- Drives one track belt of a wall-climbing crawler; 400 a year, outdoors.
- Belt: toothed, section L, pitch 9.525 mm, 40 mm wide, on 20 teeth. Each run is tensioned to 750 N.
- Datum: the shaft axis and the belt's middle. Screw heads 4.7 mm across stand on the belt's inside in two rows, 10 mm either side of the middle, and reach in to a radius of 28.6 mm.
- Shaft 12 mm, with a 4 x 4 x 28 mm key standing 1.5 mm proud. Peak torque 19 N m.
- A 15 mm shaft collar and a 15.5 mm ring clamp the pulley endways, 41 mm apart.
- A 2 mm flange goes on each end, with four M3 screws at a radius of 21 mm.

The tooth form is standard, so I start from aluminium pulley bar with 20 grooves, 59.9 mm across. It is sawn, then machined; the bore is reamed and its keyway broached.

Is aluminium hard enough for the key? At 19 N m the force at the shaft's surface is 19,000 / 6 = 3,170 N. The key's straight flank is 24 mm long and 1.5 high, so it presses with 88 MPa, which 6061-T6 bears.

Two grooves, 6 mm wide and cut down to a diameter of 56.4, let the belt's screw heads pass with at least 0.4 mm below them, and with room to swing as the belt bends on and off.

Four curved windows take out weight. They leave a hub for the collar and ring to clamp, 2 mm of rim under the tooth roots, and spokes between them. The flange threads, 8 mm deep, lie in line with the spokes.

The part in FreeCAD (millimetres):

```python
"""Drive pulley."""

from math import cos, radians, sin, tan

import FreeCAD as App
import Part
from FreeCAD import Vector

PITCH = {2.5: 0.45, 3: 0.5, 4: 0.7, 5: 0.8}
LEAD_IN = 0.4
PULLEY_TEETH = 20
FLANK = 20
PULLEY_D, PULLEY_W, GROOVE_H, GROOVE_W = 59.9, 41, 2.67, 3.05
DRIVE_WINDOW = (18, 14.5, 30)
FLANGE_D = 65
FLANGE_R = 21
FLANGE_THREAD = 8
RELIEF_W, RELIEF_D = 6, 56.4  # grooves for the heads of the belt's screws
PAD_SCREW_Y = 10
SHAFT_D = 12
KEY = 4
KEYWAY_TO = 7.8

Z = Vector(0, 0, 1)

FLANGE_SCREW_AT = [(FLANGE_R * cos(a), FLANGE_R * sin(a)) for a in (radians(45 + 90 * k) for k in range(4))]


def drill_depth(size, thread):
    return thread + 2 * PITCH[size]


def tapped(size, thread, at, out):
    """A blind tapped hole in a face that looks along out: the thread, the core hole beyond it and the drill's point."""
    core, depth = size - PITCH[size], drill_depth(size, thread)
    down = out * -1
    return Part.makeCylinder(size / 2, thread, at, down).multiFuse([
        Part.makeCylinder(core / 2, depth - thread, at + down * thread, down),
        Part.makeCone(core / 2, 0, 0.3 * core, at + down * depth, down),
    ])


def around(shape, count):
    """Copies of a shape, evenly spaced about z."""
    return [shape.rotated(Vector(0, 0, 0), Z, 360 / count * k) for k in range(count)]


def pulley_bar():
    """Pulley bar of section L; a groove lies on the x axis."""
    half = PULLEY_W / 2
    root, deep = PULLEY_D / 2 - GROOVE_H, 2 * GROOVE_H
    mouth = GROOVE_W / 2 + deep * tan(radians(FLANK))
    points = [(root, -GROOVE_W / 2), (root + deep, -mouth), (root + deep, mouth), (root, GROOVE_W / 2)]
    profile = Part.makePolygon([Vector(x, y, -half) for x, y in points + points[:1]])
    groove = Part.Face(profile).extrude(Z * PULLEY_W)
    return Part.makeCylinder(PULLEY_D / 2, PULLEY_W, Vector(0, 0, -half)).cut(around(groove, PULLEY_TEETH))


def drive_window(radius, width, angle):
    """An arc slot with round ends, centred on the x axis."""
    half, r = PULLEY_W / 2, width / 2
    a = radians(angle / 2)

    def polar(distance, turn):
        return Vector(distance * cos(turn), distance * sin(turn), -half)

    inner, outer = radius - r, radius + r
    upper_end = polar(radius, a) + Vector(-sin(a), cos(a), 0) * r
    lower_end = polar(radius, -a) + Vector(-sin(a), -cos(a), 0) * r
    arcs = [
        Part.Arc(polar(outer, -a), polar(outer, 0), polar(outer, a)),
        Part.Arc(polar(outer, a), upper_end, polar(inner, a)),
        Part.Arc(polar(inner, a), polar(inner, 0), polar(inner, -a)),
        Part.Arc(polar(inner, -a), lower_end, polar(outer, -a)),
    ]
    return Part.Face(Part.Wire([arc.toShape() for arc in arcs])).extrude(Z * PULLEY_W)


def shaft_hole(bore):
    """The through bore with a lead-in at both ends."""
    half = PULLEY_W / 2
    return Part.makeCylinder(bore / 2, PULLEY_W - 2 * LEAD_IN, Vector(0, 0, LEAD_IN - half)).multiFuse([
        Part.makeCone(bore / 2 + LEAD_IN, bore / 2, LEAD_IN, Vector(0, 0, -half)),
        Part.makeCone(bore / 2, bore / 2 + LEAD_IN, LEAD_IN, Vector(0, 0, half - LEAD_IN)),
    ])


def pulley(bore, window):
    wheel = pulley_bar().cut(around(drive_window(*window), 4))
    wheel = wheel.cut(shaft_hole(bore))
    for way in (-1, 1):
        wheel = wheel.cut(ring(FLANGE_D, RELIEF_D, RELIEF_W, way * PAD_SCREW_Y - RELIEF_W / 2))
    for way in (-1, 1):
        for x, y in FLANGE_SCREW_AT:
            wheel = wheel.cut(tapped(3, FLANGE_THREAD, Vector(x, y, way * PULLEY_W / 2), Vector(0, 0, way)))
    return wheel


def ring(outer, bore, length, z):
    base = Vector(0, 0, z)
    return Part.makeCylinder(outer / 2, length, base).cut(Part.makeCylinder(bore / 2, length, base))


wheel = pulley(SHAFT_D, DRIVE_WINDOW)
keyway = Part.makeBox(KEYWAY_TO, KEY, PULLEY_W, Vector(0, -KEY / 2, -PULLEY_W / 2))

result = wheel.cut(keyway).removeSplitter()
Part.show(result)
```
